- Carries two open cosmetic compacts on a turning dial and guides the two jaws that centre them.
- Datum: dial's top face, midway between the cups; x radially outward, y tangential, z up.
- Cups: axes at y ±56, undersides at z 10. Each stands on a ring 68 mm outside (edge radius 2) and 48.2 inside.
- Dial: M6 threads at (-38, -20) and (38, 20); 6 mm dowels, 8 proud, at (-38, 20) and (38, -20); 55 mm holes under the cups, where 47.2 mm pads rise.
- Jaws: they cover x 18 to 52 on both sides and slide 4 mm each way along x. Their grooves are 12 wide and 5.3 deep, at y ±103, and closed at their outer ends, x ±48 in mid-travel. M6 screws at x ±31, y 0 lock them.
- Load: 750 N down on each cup.
- Room: x -65 to 56, y ±120.
- Foundation spills; regular washing.
- 320 a year.

The cups need a flat seat at a fixed height, and the jaws a straight guide, both placed from the dial's dowels.

I mill it from 6061 flat bar and anodise it. Ribs, dowel hole and slot are cut in one set-up, so the jaws' guides lie true to the dowels.

- **Plate, 230 × 104 × 10:** its thickness sets the cups' height.
- **Two 55 mm holes:** the pads pass with 3.9 mm all round. The cup still stands on a ring from 55 to 64 mm, so the press gives 750 / 841 mm² = 0.9 N/mm².
- **Ribs 11.8 wide, 5 high:** they leave the jaws 0.2 mm of side play and 0.3 mm above.
- **Countersunk screw holes:** the jaws slide over these screws, so no head may stand up. The dowels end 2 mm below the surface.
- **One round dowel hole, one slot 6.05 × 9:** the hole places the base. The slot, aimed at it, only stops rotation, so a small error in dowel spacing cannot jam it.
- **Two M6 threads** take the jaw screws.

The part in CadQuery (millimetres):

```python
"""Nest base."""

import cadquery as cq

CLEARANCE = {3: 3.4, 4: 4.5, 5: 5.5, 6: 6.6, 8: 9, 10: 11, 12: 13.5}
SUNK_HEAD = 2.24  # ISO 10642: head over thread


def pair(size):
    return (-size / 2, size / 2)


DOWEL_PLAY, DOWEL_FLOAT = 0.05, 3  # a dowel's room across and along a slot that only keeps a piece from turning
LANES = pair(112)
LIFT_HOLE = 55
NEST_L, NEST_W, NEST_T = 230, 104, 10
NEST_RIBS, RIB_W, RIB_H = pair(206), 12, 5
NEST_SCREWS = [(-38, -20), (38, 20)]
NEST_DOWELS = [(-38, 20), (38, -20)]
JAW_SCREW = 31

top = cq.Workplane("XY", origin=(0, 0, NEST_T))

ribs = (
    top.pushPoints([(0, y) for y in NEST_RIBS])
    .rect(NEST_W - 16, RIB_W - 0.2)
    .extrude(RIB_H)
    .edges("|Z")
    .fillet(3)
)

# A slot for the first dowel; it runs toward the dowel that centres the piece.
(x, y), (pivot_x, pivot_y) = NEST_DOWELS
dowel_slot = (
    cq.Workplane(cq.Plane(origin=(x, y, 0), xDir=(pivot_x - x, pivot_y - y, 0), normal=(0, 0, 1)))
    .slot2D(6 + DOWEL_FLOAT, 6 + DOWEL_PLAY)
    .extrude(NEST_T)
)

result = (
    cq.Workplane("XY")
    .box(NEST_W, NEST_L, NEST_T, centered=(True, True, False))
    .edges("|Z")
    .fillet(2)
    .union(ribs)
    .copyWorkplane(top)
    .pushPoints([(0, y) for y in LANES])
    .hole(LIFT_HOLE)
    .pushPoints(NEST_SCREWS)
    .cskHole(CLEARANCE[6], SUNK_HEAD * 6, 90)
    .pushPoints(NEST_DOWELS[1:] + [(-JAW_SCREW, 0), (JAW_SCREW, 0)])
    .hole(6)
    .cut(dowel_slot)
)
```
